An operator turns a collet spindle by hand and needs to see its angle. I'd like the ring that shows it, in 5 degree steps, with the 15 degree index places standing out.

The spindle's journal is 39.98 mm across. Zero is the rear face of a 60 mm disc already on it. Going rearward, the journal stays plain for 14 mm and then becomes an M40x1 thread. A nut on that thread keeps your part up to the disc, and a second nut locks it. It sets the spindle's end play, 0.05 mm between the disc and the head in front of it, so it can't be drawn tight. A key 3 mm wide stands 1.5 mm proud of the journal for the first 12 mm. At each index place it stands at a multiple of 15 degrees from the pointer. A fixed pointer reaches 1 mm past zero, with its underside 30.5 mm from the axis. The load is only hand torque. Dust settles on everything here. 1,000 a year, one each.

The pointer fixes the rim: at 60 mm across, the drum passes 0.5 mm under it, close enough to read with little parallax, and level with the disc. The length is 16 mm, 2 more than the plain journal, so the nut reaches the drum before it runs out of thread.

There are 72 lines, one for every 5 degrees. Each third line ends 4.5 mm from the front face and the others 3, which marks the 24 index places. The chamfer takes the first 0.6 mm, so they show 3.9 and 2.4 mm long, and start under the pointer.

The long lines are all alike, so without figures the operator can only count steps and not see the angle. Figures 3 mm high, from 0 to 330, are therefore engraved every 30 degrees, in the middle of the 4 mm between the lines and the set screw's hole. They stand upright to an operator behind the drum. Their strokes are straight, 0.4 mm wide and as deep as the lines.

A keyway 1.7 mm deep clears the key and fixes the drum's angle. A tapped M4 hole 10.5 mm from the front, behind the lines, takes a set screw onto the plain journal, which holds the drum there, as the nut can't clamp it.

Free-cutting steel tube leaves little to bore out. The drum is turned, engraved, broached and tapped, and satin chrome makes the lines and figures easy to read.

The model, in CadQuery:

```python
"""Index drum, built about z. The brief's zero is its front face, at z = DISC_X, and rearward is -z."""

import cadquery as cq

LEAD_IN = 0.5
TICK_CUTTER = 1
TICK_DEPTH = 0.2
TICK_L = 4.5
INDEX_PLACES = 24
INDEX_KEY = 3
INDEX_KEYWAY_DEPTH = 1.7
SPINDLE_SLEEVE_D = 40
INDEX_D = 60
DISC_X = -107
INDEX_DRUM_X = -123
INDEX_SET_X = -117.5
FIGURE_X = -113.5  # midway between the lines and the set screw's hole
FIGURE_STEP = 30
FIGURE_H = 3
FIGURE_W = 1.6
FIGURE_LINE = 0.4
DIGIT_PITCH = 4  # degrees round the rim

# Middle and length of each straight stroke, across and up, as shares of a digit's width and height
STROKES = {
    "a": (0, 0.5, 1, 0),
    "b": (0.5, 0.25, 0, 0.5),
    "c": (0.5, -0.25, 0, 0.5),
    "d": (0, -0.5, 1, 0),
    "e": (-0.5, -0.25, 0, 0.5),
    "f": (-0.5, 0.25, 0, 0.5),
    "g": (0, 0, 1, 0),
}
DIGITS = ["abcdef", "bc", "abdeg", "abcdg", "bcfg", "acdfg", "acdefg", "abc", "abcdefg", "abcdfg"]


def ticks(d, z, places, per_place, first=90):
    """Graduations engraved along a rim of diameter d, from its edge at z."""
    radius = (d + TICK_CUTTER) / 2 - TICK_DEPTH
    cutters = cq.Workplane("XY")
    for k in range(per_place):
        start = z - TICK_L + 1.5 * bool(k)
        cutters.add(
            cq.Workplane("XY", origin=(0, 0, start))
            .polarArray(radius, first + k * 360 / (places * per_place), 360, places)
            .circle(TICK_CUTTER / 2)
            .extrude(2 * TICK_L)
            .vals()
        )
    return cutters.combine()


def figures(d, z, step, first=90):
    """Degrees engraved round a rim of diameter d, with their middle at z and their tops toward the lines."""
    width, height = FIGURE_W - FIGURE_LINE, FIGURE_H - FIGURE_LINE
    cutters = cq.Workplane("XY")
    for angle in range(0, 360, step):
        digits = str(angle)
        for k, digit in enumerate(digits):
            place = first + angle + (k - (len(digits) - 1) / 2) * DIGIT_PITCH
            for stroke in DIGITS[int(digit)]:
                x, y, across, up = STROKES[stroke]
                cutters.add(
                    cq.Workplane("YZ", origin=(d / 2 - TICK_DEPTH, x * width, z + y * height))
                    .rect(across * width + FIGURE_LINE, up * height + FIGURE_LINE)
                    .extrude(2 * TICK_DEPTH)
                    .rotate((0, 0, 0), (0, 0, 1), place)
                    .vals()
                )
    return cutters.combine()


length = DISC_X - INDEX_DRUM_X

drum = (
    cq.Workplane("XY", origin=(0, 0, INDEX_DRUM_X))
    .circle(INDEX_D / 2)
    .circle(SPINDLE_SLEEVE_D / 2)
    .extrude(length)
)
drum = drum.faces("<Z or >Z").edges(cq.selectors.RadiusNthSelector(1)).chamfer(0.8)
drum = drum.faces("<Z or >Z").edges(cq.selectors.RadiusNthSelector(0)).chamfer(LEAD_IN)

drum = drum.cut(ticks(INDEX_D, DISC_X, INDEX_PLACES, 3))
drum = drum.cut(figures(INDEX_D, FIGURE_X, FIGURE_STEP))

keyway_y = SPINDLE_SLEEVE_D / 2 + INDEX_KEYWAY_DEPTH
keyway = cq.Workplane("XY", origin=(0, -keyway_y, INDEX_DRUM_X)).box(
    INDEX_KEY, keyway_y, length, centered=(True, False, False)
)
set_screw = cq.Workplane("XZ", origin=(0, 0, INDEX_SET_X)).circle(4 / 2).extrude(-INDEX_D)

result = drum.cut(keyway).cut(set_screw)
```
